- Joins two neighbouring posts of a square robot mast. Datum: the tie's middle, and its long outer edge.
- Posts: slotted steel angles, 36 x 36 x 1.5 mm, outer faces 170 mm apart. The tie's ends must not stick out past them.
- M6 bolts pass through the posts at ±65 mm, 20 mm from that edge.
- At some places corner plates add bolts at ±15 mm on the same line.
- A push on the mast puts 7.5 N m into a corner.
- The same piece serves at the foot, at the head and between, either way up, and other things may be bolted to it from above or below.
- People handle the mast, so no sharp edges.
- The tumbler takes pieces up to 300 mm. Seventy a year.

An angle like the posts does the job: 1.5 mm DC01, laser cut with its slots, then bent once to 36 x 36 mm. Even if one leg takes the whole 7.5 N m, the stress through a slot is about 24 MPa.

The slot pitch needed care. Slots are 30 x 8 mm, so an M6 bolt can sit up to 12 mm from a slot's middle. At 50 mm pitch a 170 mm piece holds three slots, and the outermost bolt position is 62 mm, short of the 65 needed. At 42 mm pitch there are four, centred at ±21 and ±63, and they take the bolts at both ±15 and ±65. That leaves 12 mm of steel between slots and 7 mm at the ends.

Both legs are slotted alike, so one piece fits everywhere. It is short enough to tumble before its white powder coat.

The model, in build123d:

```python
"""Cross tie."""

from build123d import *

LEG = 36
LEG_CORNER = 3
ANGLE_T = 1.5
ANGLE_R = 1.5
SLOT_L = 30
SLOT_W = 8
SLOT_LINE = 20
TOWER = 85
TIE_PITCH = 42
SUB = Mode.SUBTRACT
Z = Vector(0, 0, 1)


def outline(plane, corners):
    """A polygon; a corner (x, y, r) is rounded."""
    points = [c[:2] for c in corners]
    if sum(a[0] * b[1] - a[1] * b[0] for a, b in zip(points, points[1:] + points[:1])) < 0:
        points.reverse()
    with BuildSketch(plane) as sketch:
        Polygon(*points, align=None)
        for x, y, r in (c for c in corners if len(c) == 3):
            fillet(sketch.vertices().sort_by_distance((x, y, 0))[0], r)
    return sketch.sketch


def bent(plane, middle, t, r):
    """The section of a sheet that is bent at right angles along its middle line."""
    points = [Vector(*p) for p in middle]
    lefts = [Z.cross((b - a).normalized()) for a, b in zip(points, points[1:])]
    sides = []
    for side in (1, -1):
        row = [tuple(points[0] + lefts[0] * side * t / 2)[:2]]
        for point, a, b in zip(points[1:], lefts, lefts[1:]):
            row.append((*tuple(point + (a + b) * side * t / 2)[:2], r if a.cross(b).Z * side > 0 else r + t))
        sides.append(row + [tuple(points[-1] + lefts[-1] * side * t / 2)[:2]])
    return outline(plane, sides[0] + sides[1][::-1])


length = 2 * TOWER
pitch = TIE_PITCH

with BuildPart() as angle:
    extrude(bent(Plane.YZ, [(LEG, ANGLE_T / 2), (ANGLE_T / 2, ANGLE_T / 2), (ANGLE_T / 2, LEG)], ANGLE_T, ANGLE_R), length / 2, both=True)
    fillet(angle.edges().filter_by(lambda edge: abs(edge.length - ANGLE_T) < 1e-6), LEG_CORNER)
    with BuildSketch(Plane.XY, Plane.XZ):
        with Locations((0, SLOT_LINE)):
            with GridLocations(pitch, 0, length // pitch, 1):
                SlotOverall(SLOT_L, SLOT_W)
    extrude(amount=2 * ANGLE_T, both=True, mode=SUB)

result = angle.part
```
